**Handlebar for an exercise bike, 4,000 a year**

- Gives the rider a hold across the front, along both sides, and on raised ends well ahead for leaning forward.
- Datum: the middle of its seat, a round groove running across a steel block 44 mm wide, to which it is welded. x is forward, z is up.
- A display stands ahead of the seat, from x = 29 to 183 mm and 65 mm to each side. Keep clear of it.
- Two short extra grips will be welded to the side runs.
- A foam skin 3 mm thick is poured round it later, and plugs close the ends.
- Room: 600 mm wide over the foam, 400 mm ahead of the seat.
- Load: 400 N down on either end.
- Indoors, with sweaty hands.

One continuous tube gives all three holds. From the seat it runs out to bends whose axis reaches about 249 mm either side, turns forward, and rises at about 40 degrees to ends 349 mm ahead and 73 mm up. The side runs pass well outside the display.

The worst section is beside the block. There, 400 N on one end bends the tube with 68 Nm and twists it with 140 Nm. A 28 x 1.5 mm tube sees 176 MPa from the two together. S355 steel keeps a factor of two on yield; S235 would keep only 1.3.

Every bend has the same radius, 70 mm. That is 2.5 diameters, which a tube bender can make in this wall, and one radius needs one set of tools. The middle is straight for about 57 mm, so the 44 mm groove holds it along its full length. The tube is powder coated after welding.

The model, in OpenSCAD:

```openscad
/*
Handlebar, placed as on the bike: the brief's datum, the middle of the seat, lies at (737, 0, 962).
*/

$fn = 96;

WALL = 1.5;
BAR_D = 28;
BAR_R = 70;
BAR_POINTS = [[737, 32, 962], [737, 268, 938], [970, 210, 935], [1086, 191, 1035]];
BEND_STEP = 2; // degrees of bend between two rings

function unit(v) = v / norm(v);

// Rings along one rounded corner, each as [centre, direction]
function bend(before, corner, after, radius) =
    let (
        u = unit(before - corner),
        v = unit(after - corner),
        half = acos(u * v) / 2,
        setback = radius / tan(half),
        arc_start = corner + u * setback,
        centre = corner + unit(u + v) * radius / sin(half),
        out = (arc_start - centre) / radius,
        turn = 180 - 2 * half,
        steps = ceil(turn / BEND_STEP)
    )
    [for (i = [0:steps])
        let (a = turn * i / steps)
        [centre + radius * (out * cos(a) - u * sin(a)), -u * cos(a) - out * sin(a)]];

function bent(points, radius) =
    let (last = len(points) - 1)
    [
        [points[0], unit(points[1] - points[0])],
        for (i = [1:last - 1]) each bend(points[i - 1], points[i], points[i + 1], radius),
        [points[last], unit(points[last] - points[last - 1])]
    ];

// Normals carried from ring to ring without twist
function normals(path, n, i = 0) =
    i == len(path) - 1 ? [n] :
    let (
        t0 = path[i][1],
        t1 = path[i + 1][1],
        next = n - (t0 + t1) * (n * t1) / (1 + t0 * t1)
    )
    concat([n], normals(path, unit(next), i + 1));

function quad(a, b, c, d) = [[a, b, c], [a, c, d]];

module tube(path, d, wall) {
    sides = $fn;
    last = len(path) - 1;
    across = normals(path, unit(cross(path[0][1], [0, 1, 0])));

    // Each ring holds the outer circle, then the inner one
    points = [
        for (i = [0:last])
            let (n = across[i], b = cross(path[i][1], n))
            for (r = [d / 2, d / 2 - wall], k = [0:sides - 1])
                let (a = 360 * k / sides)
                path[i][0] + r * (n * cos(a) + b * sin(a))
    ];

    ring = 2 * sides;
    end = last * ring;
    faces = [
        for (i = [0:last - 1], k = [0:sides - 1])
            let (
                p = i * ring + k,
                q = i * ring + (k + 1) % sides
            )
            each concat(
                quad(p, p + ring, q + ring, q),
                quad(p + sides, q + sides, q + sides + ring, p + sides + ring)
            ),
        for (k = [0:sides - 1])
            let (q = (k + 1) % sides)
            each concat(
                quad(k, q, q + sides, k + sides),
                quad(end + k, end + k + sides, end + q + sides, end + q)
            )
    ];

    polyhedron(points = points, faces = faces, convexity = 10);
}

BAR_PATH = concat(
    [for (i = [len(BAR_POINTS) - 1:-1:0])
        let (p = BAR_POINTS[i])
        [p[0], -p[1], p[2]]],
    BAR_POINTS
);

tube(bent(BAR_PATH, BAR_R), BAR_D, WALL);
```
